- Fixes the end of a window winder's chain to the bottom rail of a timber sash.
- Two 8-gauge countersunk wood screws, 30 mm apart on a level line 11 mm above the sill. Their heads must not stand proud on the room side by more than a trace.
- The householder must be able to free the sash for cleaning without taking the screws right out.
- On the room side the chain's end fitting is welded on, by a level seam along its top and another along its bottom. It is 11 mm wide, centred between the screws, and 8.3 mm high, its middle about 2.5 mm below them. Its upper and lower edges are rounded to 1.6 mm and one end is relieved, so it lies flat on the plate over only 5.1 mm of its height and 8.9 mm of its width.
- The sill is below; nothing limits the height above.
- Pull 250 N, shared by the screws; push 75 N against the wood.
- Outdoor air and rain when the window is open. 60,000 a year.

Freeing the sash with the screws still in it calls for open slots. Two slots 4.8 mm wide run from the screw line down through the lower edge. With the screws backed out past the countersink, the plate lifts off.

The worst load is the pull. Each screw holds 125 N, 9.5 mm outside the ends of the two 11 mm seams, so the plate bends with about 1,190 N·mm. Its section there, 20 × 2 mm, gives 89 MPa, easy for quarter-hard 304 stainless. The 2 mm thickness also takes the 8.4 mm countersink, which is 1.8 mm deep.

At 44 mm long, the plate leaves 4.6 mm outside each slot. It is 20 mm high with the screws at mid-height, so it hangs about 1 mm clear of the sill. The corners are rounded to 1.5 mm.

It is blanked with its slots in one stroke, countersunk in a jig and tumbled.

CAD program (CadQuery, mm):

```python
"""Sash plate. Its slots open downward, so that it lifts off once its two screws are backed out. z points to the room and y up; the origin is on the wood, midway between the screws and 11 mm above the sill."""

import cadquery as cq

SASH_L, SASH_H, SASH_T, SASH_PITCH, SASH_D, SASH_CSK = 44, 20, 2, 30, 4.8, 8.4  # for 8-gauge countersunk wood screws

plate = (
    cq.Workplane("XY")
    .box(SASH_L, SASH_H, SASH_T, centered=(True, True, False))
    .edges("|Z")
    .fillet(1.5)
    .faces(">Z")
    .workplane(origin=(0, 0, 0))
    .pushPoints([(-SASH_PITCH / 2, -SASH_H / 2), (SASH_PITCH / 2, -SASH_H / 2)])
    .slot2D(SASH_H + SASH_D, SASH_D, 90)
    .cutThruAll()
    .faces(">Z")
    .workplane(origin=(0, 0, 0))
    .pushPoints([(-SASH_PITCH / 2, 0), (SASH_PITCH / 2, 0)])
    .cskHole(SASH_D, SASH_CSK, 90)
)

result = plate
```
